- Front housing of a dispensing valve; leads glue at 1 MPa from the seat to the outlet fitting.
- Datum: the body's shoulder, 24 mm across, z forward.
- Body: 19.94 mm pilot to z 2.5, then M18×1 thread to z 11.
- Seat: 15.8 mm flange with its front at z 13.5, and a 10.8 mm collar to z 16. A 12×2 O-ring lies on the flange round the collar, needs about 0.45 mm of squeeze, and keeps glue off the thread.
- A valve head 7.8 mm across moves out to z 27.5, with glue flowing round it.
- Outlet fitting: G1/8 thread 7 mm long, then a 7.94 mm pilot with a 6×1 O-ring; 12 mm deep in all. It must not touch the head.
- Side push of 100 N, up to 17.5 mm beyond the front end.
- Removed by hand tools; low mass. 1,500 a year.

Length follows from what meets inside: the head reaches 27.5 mm and the fitting needs 12 mm. At 41.5 mm long, the nose keeps 2 mm between them.

It is turned from 6061-T6 for low mass and anodised dark blue. The outside is 24 mm, flush with the body, and tapers to 18.5 mm over the last 10.5 mm. It is round, so it takes a strap wrench.

From the rear come a 20 mm pilot bore, the M18×1 thread, and a 16 mm bore ending in a shoulder at 15.05 mm. That shoulder lies 1.55 mm ahead of the seat's flange, so the 2 mm O-ring gets its 0.45 mm of squeeze. Beyond is an 11 mm chamber, 1.6 mm clear all round the head.

From the front there is a G1/8 thread 7.6 mm deep and an 8 mm bore for the fitting's O-ring, with a 60° cone between them that lets the ring in uncut.

CAD program (CadQuery, mm):

```python
"""Nose."""

from math import atan2, cos, radians, sin, tan
import cadquery as cq

EDGE = 0.3  # broken edge and small lead-in
LEAD = 0.5  # lead-in of small threads and pilots
THREAD_LEAD = 0.7  # length of the pilot bore's lead-in
DRILL_POINT = 118
POINT_SLOPE = 1 / tan(radians(DRILL_POINT / 2))  # rise of a drill's cone for each mm of radius
CONE_ANGLE = 60  # of cone seats, and of the lead-ins that seals pass
CONE_SLOPE = 1 / tan(radians(CONE_ANGLE / 2))
M18_FINE = (18, 1, 17)
G1_8 = (9.728, 0.907, 8.8)  # 1/8 pipe thread: G to ISO 228, Rp and R to ISO 7; the taper of R is drawn parallel
NOSE_D = 24
NOSE_PILOT_D = 20
NOSE_PILOT_L = 2.5
SPIGOT_L = 11
SEAT_FLANGE_T = 2.5
NOSE_L, NOSE_TAPER_L, NOSE_END_D, NOSE_BLEND_R = 41.5, 10.5, 18.5, 8
NOSE_MOUTH_L, NOSE_THREAD_END, NOSE_CORE_END = NOSE_PILOT_L + 0.5, SPIGOT_L + 0.3, SPIGOT_L + 1.5
NOSE_GROOVE = (16, 1.55)
NOSE_SHOULDER = SPIGOT_L + SEAT_FLANGE_T + NOSE_GROOVE[1]
CHAMBER_D, CHAMBER_END = 11, 27.5
OUTLET_THREAD_L, OUTLET_CORE_L, OUTLET_D = 7.6, 9, 8  # G1/8, then the bore for the outlet fitting's O-ring


def to_axis(points):
    """Half section of everything between a contour and the axis."""
    contour = [(0, points[0][1])] + [(d / 2, z) for d, z in points]
    if points[-1][0] > 0:
        contour.append((0, points[-1][1]))
    return cq.Workplane("XZ").polyline(contour).close()


def drill_end(d, z, way):
    """The end of a drilled hole with its cone; way is +1 or -1 along z."""
    return [(d, z), (0, z + way * d / 2 * POINT_SLOPE)]


def mouth(d, z, way, size=EDGE):
    """A chamfered mouth at z, the bore running on along way."""
    return [(d + 2 * size, z), (d, z + way * size)]


def cone_mouth(outer, d, z, way):
    """A 60 degree mouth of the diameter outer at z, the bore running on along way."""
    return [(outer, z), (d, z + way * (outer - d) / 2 * CONE_SLOPE)]


NOSE_MOUTH = [(NOSE_PILOT_D + LEAD, 0), (NOSE_PILOT_D, THREAD_LEAD), (NOSE_PILOT_D, NOSE_MOUTH_L), *mouth(M18_FINE[0], NOSE_MOUTH_L, 1)]
NOSE_SEAL_BORE = [(M18_FINE[2], NOSE_CORE_END), *mouth(NOSE_GROOVE[0], NOSE_CORE_END, 1), (NOSE_GROOVE[0], NOSE_SHOULDER), (CHAMBER_D, NOSE_SHOULDER)]
OUTLET_BORE = [*cone_mouth(G1_8[2], OUTLET_D, NOSE_L - OUTLET_CORE_L, -1), (OUTLET_D, CHAMBER_END)]

# The blend runs equally far along the cylinder and the taper
taper_z = NOSE_L - NOSE_TAPER_L
taper_angle = atan2((NOSE_D - NOSE_END_D) / 2, NOSE_TAPER_L - EDGE)
blend_l = NOSE_BLEND_R * tan(taper_angle / 2)

nose = (
    cq.Workplane("XZ")
    .lineTo(NOSE_D / 2 - EDGE, 0)
    .lineTo(NOSE_D / 2, EDGE)
    .lineTo(NOSE_D / 2, taper_z - blend_l)
    .tangentArcPoint(
        (NOSE_D / 2 - blend_l * sin(taper_angle), taper_z + blend_l * cos(taper_angle)),
        relative=False,
    )
    .lineTo(NOSE_END_D / 2, NOSE_L - EDGE)
    .lineTo(NOSE_END_D / 2 - EDGE, NOSE_L)
    .lineTo(0, NOSE_L)
    .close()
    .revolve(360, (0, 0, 0), (0, 1, 0))
)

# Pilot, thread, seal groove and chamber from the rear, outlet from the front
rear_bore = to_axis([
    *NOSE_MOUTH, (M18_FINE[0], NOSE_THREAD_END), (M18_FINE[2], NOSE_THREAD_END), *NOSE_SEAL_BORE,
    *drill_end(CHAMBER_D, CHAMBER_END, 1),
]).revolve(360, (0, 0, 0), (0, 1, 0))
outlet = to_axis([
    *mouth(G1_8[0], NOSE_L, -1), (G1_8[0], NOSE_L - OUTLET_THREAD_L), (G1_8[2], NOSE_L - OUTLET_THREAD_L),
    *OUTLET_BORE,
]).revolve(360, (0, 0, 0), (0, 1, 0))

result = nose.cut(rear_bore).cut(outlet)
```
